Two parallel links, each 6 mm thick, steer the camera head on a crawler's lift, and this part ties them together so that they move as one. It sits 108 mm from the links' lower pivots, square to them, and their inner faces are 44 mm apart. A 6 mm cable passes about 12 mm below its axis. If the crawler lies on its side, about 30 N act across the links. It gets wet with sewage, and 120 a year are needed.

The links' spacing fixes the length at 44 mm, and the cable leaves room for a radius of about 9 mm. A plain round bar of 12 mm does the job: it keeps some 3 mm from the cable and has no corner for it to catch on.

Each end is tapped M3, 7.5 mm deep, for a countersunk screw through the link, so nothing stands out at the sides. The 30 N are nothing to such a screw. What matters more is that the ends are square and wide: with a 0.5 mm chamfer they bear on an 11 mm circle, which keeps the links from folding sideways. The bar is turned from aluminium, faced at both ends in the lathe and anodised.

The part in FreeCAD (millimetres):

```python
"""Link bridge."""

import FreeCAD as App
import Part
from FreeCAD import Vector

PITCH = {1.6: 0.35, 2: 0.4, 2.5: 0.45, 3: 0.5, 4: 0.7, 5: 0.8, 6: 1.0, 8: 1.25}  # ISO 261, coarse
ARM_Y = 22


def drilled(d, depth):
    return Part.makeCylinder(d / 2, depth, Vector(0, 0, -depth))


def tapped(size, depth):
    """A blind thread, with the core hole running on under it."""
    core = drilled(size - PITCH[size], depth + 2 * PITCH[size])
    return drilled(size, depth).fuse(core).removeSplitter()


d = 12
length = 2 * ARM_Y
thread = 3
depth = 7.5

rod = Part.makeCylinder(d / 2, length, Vector(0, 0, -length / 2))
rod = rod.makeChamfer(0.5, [e for e in rod.Edges if isinstance(e.Curve, Part.Circle)])

top = tapped(thread, depth).translated(Vector(0, 0, length / 2))
bottom = top.rotated(Vector(0, 0, 0), Vector(1, 0, 0), 180)

result = rod.cut(top).cut(bottom)
Part.show(result)
```
